This plate carries 20 kg of power modules and takes their 2 kW into two coolant tubes set flush in its top.

Datum: near left corner. The customer's drawing fixes the 480 x 425 mm outline, the slot for a lifting strap and all holes.

- **Tubes:** 10 mm wide, round below, axis 3.5 mm under the finished face, 0.1 mm of bonding paste around them, centre-line bends of 22.5 mm. They are pressed into the wet paste from above. Once it has cured, 0.2 mm is skimmed off plate and tubes together, and the face is drilled and tapped.
- **Outer tube:** enters at x 480, y 376; turns at x 32.5 to y 241.5, at x 435.5 to y 196.5, at x 32.5 to y 64.5; leaves.
- **Inner tube:** two hairpins from x 480, turning at x 52, y 330 to 270 and 170.5 to 110.5.
- **Frame:** M4 screw rows at y 27 and 398.

Loaded, the face stays flat within 0.05 mm per 100 mm. Limits: 11 kg, 25 mm high. We need 500 a year.

Heat has to spread sideways to the tubes and hundreds of threads have to hold, within 11 kg. Aluminium 6061-T6 does all three; copper would weigh three times as much.

The plate is 18 mm thick once skimmed, so it is first milled to 18.2 mm. The grooves are milled 8.8 mm deep and are 8.6 mm deep after the skim, which leaves 9.4 mm. Taken as 9.4 mm everywhere, it sags 0.09 mm over the 371 mm between screw rows under 300 N spread over it, its own weight included. The limit there is 0.19 mm. At 15 mm thick it would sag 0.28 mm.

Each groove is a plain U with a 5.1 mm floor radius: the tube's 5 mm plus the paste. It has no undercut, and its lips are chamfered to lead the tube in.

Milling suits 500 a year, since a die can't be paid off and curved grooves can't be extruded. The face threads are blind, M4 tapped 8 mm deep in 10.5 mm holes, and at least 1.8 mm of metal stays between thread and groove. The slot's rims are rounded to 2 mm for a strap.

The model, in FreeCAD:

```python
"""Base plate."""

import math

import FreeCAD as App
import Part
from FreeCAD import Vector

LENGTH, WIDTH, THICK = 480, 425, 18
EDGE_BREAK, CORNER_R = 0.5, 1
NOTCH_X, NOTCH_Y, NOTCH_R = 16, 7, 4.5
NEAR_SIDE = [(LENGTH, 0, CORNER_R), (NOTCH_X, 0, CORNER_R), (NOTCH_X, NOTCH_Y, NOTCH_R), (0, NOTCH_Y, CORNER_R)]
OUTLINE = NEAR_SIDE + [(x, WIDTH - y, r) for x, y, r in reversed(NEAR_SIDE)]  # x, y, corner radius
SLOT_LEFT, SLOT_RIGHT, SLOT_NEAR, SLOT_FAR = 10, 23, 218.5, 310
FLARE_X, FLARE_Y = 41, 250
NEAR_R, FLARE_R, FAR_R, RIM_R = 11, 30, 6, 2
SLOT = [
    (SLOT_LEFT, SLOT_NEAR, NEAR_R), (FLARE_X, SLOT_NEAR, NEAR_R), (SLOT_RIGHT, FLARE_Y, FLARE_R),
    (SLOT_RIGHT, SLOT_FAR, FAR_R), (SLOT_LEFT, SLOT_FAR, FAR_R)]
RECESSES = [(275.5, 411.5), (420.5, 411.5)]
RECESS_LENGTH, RECESS_WIDTH = 9, 3
RECESS_DEPTH = 1.5
TUBE_D = 10
BEND_R = 22.5
CROWN = 3.5  # the finished flat above the tube's axis
BOND = 0.1  # heat-conducting epoxy on the groove's floor and walls, kept by spacer beads
LIP = 0.1  # what the skim leaves of the chamfer that leads the tube in
GROOVE_R = TUBE_D / 2 + BOND
AXIS_Z = THICK - CROWN
Y1, Y2, Y3, Y4, Y5, Y6, Y7, Y8 = 376, 330, 270, 241.5, 196.5, 170.5, 110.5, 64.5  # runs, far to near
OUTER_X = 32.5
INNER_X = 52
RETURN_X = 435.5


def turn(x, y_in, y_out):
    """The two corners that lead from one run into the next."""
    return [(x, y_in, BEND_R), (x, y_out, BEND_R)]


def route(turns, end_x=LENGTH):
    """Corners of a centre line that begins and ends at end_x."""
    return [(end_x, turns[0][1], 0), *turns, (end_x, turns[-1][1], 0)]


OUTER_TURNS = turn(OUTER_X, Y1, Y4) + turn(RETURN_X, Y4, Y5) + turn(OUTER_X, Y5, Y8)
FAR_TURN = turn(INNER_X, Y2, Y3)
NEAR_TURN = turn(INNER_X, Y6, Y7)
GROOVES = [OUTER_TURNS, FAR_TURN, NEAR_TURN]


def grid(xs, ys):
    return [(x, y) for y in ys for x in xs]


BANKS = [(79, 315.5), (144.5, 124)]  # first x, middle y
BANK_COUNT, BANK_PITCH, BANK_ROW, BANK_POST = 20, 16.3, 35, 23.5
POST_STEPS = range(2, BANK_COUNT, 5)
MODULE_X, MODULE_COUNT, MODULE_PITCH = (116, 322.5), 4, 45
MODULE_Y = (250.5, 295.5, 318, 340.5)
CLUSTERS = [(104.5, 400, 1), (200, 230.5, -1), (363.5, 230.5, -1), (170, 209, 1), (317.5, 209, 1),
            (265.5, 39, -1), (428.5, 39, -1)]
CLUSTER_STEPS = (17, 29.5, 42)
CLAMP_X, CLAMP_Y, CLAMP_REACH = (73.5, 231, 283, 440.5), 306, 45
SSR_X, SSR_Y, SSR_PITCH = 125.5, 124, 47.6
M3_HOLES = [
    *[(x + i * BANK_PITCH, y + side * BANK_ROW) for x, y in BANKS for side in (-1, 1) for i in range(BANK_COUNT)],
    *[(x + i * BANK_PITCH, y + side * BANK_POST) for x, y in BANKS for side in (-1, 1) for i in POST_STEPS],
    *[(x, y) for x, y, _ in CLUSTERS],
    *grid(CLAMP_X, (CLAMP_Y - CLAMP_REACH, CLAMP_Y + CLAMP_REACH)),
    *grid((261,), (225, 309.5, 394)), *grid((60, 80.5), (181, 220)), *grid((11.5, 43), (140, 179.5)),
    *grid((394,), (261, 364)), *grid((90,), (82, 183.5)), *grid((459,), (75, 179.5)),
    (73.5, 364), (47, 82), (136, 179.5), (139, 75), (251, 400), (402.5, 208)]
M4_HOLES = [
    *grid([x + i * MODULE_PITCH for x in MODULE_X for i in range(MODULE_COUNT)], MODULE_Y),
    *[(x + way * step, y) for x, y, way in CLUSTERS for step in CLUSTER_STEPS],
    *[(SSR_X, SSR_Y + side * SSR_PITCH / 2) for side in (-1, 1)],
    *grid((65, 239, 275, 449), (232.5, 385.5)), *grid((196, 436.5), (78, 146)), *grid((114.5, 256.5, 408.5), (22,)),
    *grid((15,), (112.5, 157.5, 202.5)), *grid((412.5, 460.5), (119.5,)),
    *grid((140.5,), (42, 182)), *grid((256.5,), (44, 180)),
    (268, 400), (281, 397), (293, 397), (380, 404.5), (229, 320), (381, 315.5), (251, 160), (163, 147.5),
    (247.5, 141), (295, 128.5), (301.5, 127.5), (446, 124.5), (292, 96), (365.5, 91.5), (130.5, 75.5),
    (61.5, 291), (61.5, 341), (370.5, 73.5)]
TAPPED = {3: M3_HOLES, 4: M4_HOLES}
THREADS = {3: (0.5, 6, 8), 4: (0.7, 8, 10.5)}  # ISO 261 coarse: pitch, tapped and drilled depth
SIDE_X, SIDE_Z, SIDE_THREAD = (92, 193, 210, 313, 429), THICK / 2, 3
FRAME_INSET = 27
FRAME_HOLES = (grid((FRAME_INSET, 87, 445.5, 461), (FRAME_INSET,))
               + grid((FRAME_INSET, 76, 434.5, 461), (WIDTH - FRAME_INSET,)))
CAP_HOLES = grid((103, 201, 313, 411), (224, 392.5)) + grid((152.5, 362.5), (258, 359.5)) + grid(CLAMP_X, (CLAMP_Y,))
BRACKET_X = 16
SEATED = [  # hole, seat, seat's depth, places
    (4.5, 10, 1, FRAME_HOLES),  # spot faces for ISO 7089 M4 washers
    (4.5, 10, 4.5, grid((BRACKET_X,), (326.5, 393.5))),  # for ISO 4762 M4
    (3.4, 6.5, 3.2, CAP_HOLES)]  # for ISO 4762 M3
PLAIN_D, PLAIN_HOLES = 4.5, grid((BRACKET_X,), (34, 101))


def rounded_line(corners, z=0, close=False):
    """Straights and arcs through corners given as (x, y, radius)."""
    points = [Vector(x, y, z) for x, y, _ in corners]
    edges = []
    bends = []  # start, middle and end of each corner's arc
    for i, (_, _, r) in enumerate(corners):
        point = points[i]
        if r == 0:
            bends.append((point, point, point))
            continue
        back = (points[i - 1] - point).normalize()
        ahead = (points[(i + 1) % len(points)] - point).normalize()
        half = back.getAngle(ahead) / 2
        inward = (back + ahead).normalize()
        reach = r / math.tan(half)
        bends.append((point + back * reach, point + inward * (r / math.sin(half) - r), point + ahead * reach))
    for i, (start, middle, end) in enumerate(bends):
        last = bends[i - 1][2]
        # Two bends may meet without a straight between them
        if (i > 0 or close) and (start - last).Length > 1e-6:
            edges.append(Part.LineSegment(last, start).toShape())
        if corners[i][2] > 0:
            edges.append(Part.Arc(start, middle, end).toShape())
    return Part.Wire(edges)


def groove_section(y):
    """A plain U with chamfered lips, square to the run at y."""
    def at(across, up):
        return Vector(LENGTH, y + across, AXIS_Z + up)

    mouth = GROOVE_R + LIP
    sides = Part.makePolygon([
        at(-GROOVE_R, 0), at(-GROOVE_R, CROWN - LIP), at(-mouth, CROWN),
        at(mouth, CROWN), at(GROOVE_R, CROWN - LIP), at(GROOVE_R, 0)])
    floor = Part.Arc(at(GROOVE_R, 0), at(0, -GROOVE_R), at(-GROOVE_R, 0)).toShape()
    return Part.Wire([*sides.Edges, floor])


def oblong(length, width, height):
    """A round-ended block, centred on the origin and standing on XY."""
    r = width / 2
    x = length / 2 - r
    wire = Part.Wire([
        Part.LineSegment(Vector(-x, -r, 0), Vector(x, -r, 0)).toShape(),
        Part.Arc(Vector(x, -r, 0), Vector(x + r, 0, 0), Vector(x, r, 0)).toShape(),
        Part.LineSegment(Vector(x, r, 0), Vector(-x, r, 0)).toShape(),
        Part.Arc(Vector(-x, r, 0), Vector(-x - r, 0, 0), Vector(-x, -r, 0)).toShape()])
    return Part.Face(wire).extrude(Vector(0, 0, height))


def stepped_hole(d, depth, seat_d, seat_depth):
    """A hole down from the origin, wider at its mouth."""
    down = Vector(0, 0, -1)
    bore = Part.makeCylinder(d / 2, depth, Vector(0, 0, 0), down)
    seat = Part.makeCylinder(seat_d / 2, seat_depth, Vector(0, 0, 0), down)
    return bore.fuse(seat).removeSplitter()


def tapped_hole(d):
    pitch, tapped, drilled = THREADS[d]
    return stepped_hole(d - pitch, drilled, d, tapped)


plate = Part.Face(rounded_line(OUTLINE, close=True)).extrude(Vector(0, 0, THICK))
plate = plate.makeChamfer(EDGE_BREAK, [e for e in plate.Edges if e.BoundBox.ZLength < 0.01])

# Slot, rounded for a lifting strap or cables
plate = plate.cut(Part.Face(rounded_line(SLOT, close=True)).extrude(Vector(0, 0, THICK)))
rims = [e for e in plate.Edges
        if e.BoundBox.ZLength < 0.01
        and SLOT_LEFT - 1 < e.CenterOfMass.x < FLARE_X + 1
        and SLOT_NEAR - 1 < e.CenterOfMass.y < SLOT_FAR + 1]
plate = plate.makeFillet(RIM_R, rims)

# Grooves
for turns in GROOVES:
    path = rounded_line(route(turns), AXIS_Z)
    plate = plate.cut(path.makePipeShell([groove_section(turns[0][1])], True, False))
plate = plate.removeSplitter()

# Oblong recesses at the far edge
recess = oblong(RECESS_LENGTH, RECESS_WIDTH, RECESS_DEPTH)
cuts = [recess.translated(Vector(x, y, THICK - RECESS_DEPTH)) for x, y in RECESSES]

# Through holes
for d, seat_d, seat_depth, places in SEATED:
    hole = stepped_hole(d, THICK, seat_d, seat_depth)
    cuts += [hole.translated(Vector(x, y, THICK)) for x, y in places]
cuts += [Part.makeCylinder(PLAIN_D / 2, THICK, Vector(x, y, 0)) for x, y in PLAIN_HOLES]

# Blind tapped holes in the face and in the near side
for d, places in TAPPED.items():
    hole = tapped_hole(d)
    cuts += [hole.translated(Vector(x, y, THICK)) for x, y in places]
side_hole = tapped_hole(SIDE_THREAD).rotated(Vector(0, 0, 0), Vector(1, 0, 0), 90)
cuts += [side_hole.translated(Vector(x, 0, SIDE_Z)) for x in SIDE_X]

result = plate.cut(cuts)
Part.show(result)
```
